- Leads hot, compressed R410A from a chiller's compressor to its condenser.
- Datum: y from the cabinet's front, z from the ground. Both ends lie in the plane x = 40.
- Start: upward socket on the compressor, at y 342, top at z 321.5.
- End: upward socket of a tee on the condenser, at y 467, top at z 445.
- Both sockets are 6.1 mm across and 8 mm deep, for brazing.
- A starter box hangs over the tee, from y 439 back, its underside at z 493.
- The compressor stands on rubber and shakes; the condenser is fixed.
- 42 bar at most. One to a chiller, 120 a year.

Both sockets face up, so the line is an arch: up from the compressor, back, and down into the tee. It lies in one plane with two equal bends, which is quick on a tube bender.

Soft copper of 6 × 0.8 mm fits the sockets. At 42 bar its wall carries 4.2 × 5.2 / 1.6 = 14 MPa.

The arch's axis runs at z 476, so 14 mm stays free under the starter box. Going lower would eat the short leg: after a 25 mm bend it has 14 mm of straight tube, 8 in the socket and 6 above it for the torch.

The compressor's movement has to go somewhere. The 137 mm upright and 75 mm level straights bend a little and spare the brazed joints, which a short direct pipe would load.

The part in CadQuery (millimetres):

```python
"""Discharge line."""

import cadquery as cq

SKIN = 1
PLATE = 1.5
CH_D = 490
CH_Z = 70
CH_FLOOR = CH_Z + PLATE
POT_Y = 342
POT_H = 235
FINS_Z = 268
FINS_W = 280
FINS_T = 44
FINS_Y, FINS_TOP = CH_D - SKIN - FINS_T / 2, FINS_Z + FINS_W / 2
DISCHARGE_X = 40
STUB = 15
LAP = 8
DISCHARGE_TUBE = (6, 0.8)
LINE_BEND = 25
TEE_L = 22
POT_STUB_Z = CH_FLOOR + POT_H + STUB
START_Z = POT_STUB_Z - LAP
TOP_Z = 476
END_Z = FINS_TOP + STUB + TEE_L - LAP

# A tube laid in straights and bends.
path = (
    cq.Workplane("YZ", origin=(DISCHARGE_X, 0, 0))
    .moveTo(POT_Y, START_Z)
    .lineTo(POT_Y, TOP_Z - LINE_BEND)
    .tangentArcPoint((POT_Y + LINE_BEND, TOP_Z), relative=False)
    .lineTo(FINS_Y - LINE_BEND, TOP_Z)
    .tangentArcPoint((FINS_Y, TOP_Z - LINE_BEND), relative=False)
    .lineTo(FINS_Y, END_Z)
)

d, wall = DISCHARGE_TUBE
result = (
    cq.Workplane("XY", origin=(DISCHARGE_X, POT_Y, START_Z))
    .circle(d / 2)
    .circle(d / 2 - wall)
    .sweep(path)
)
```
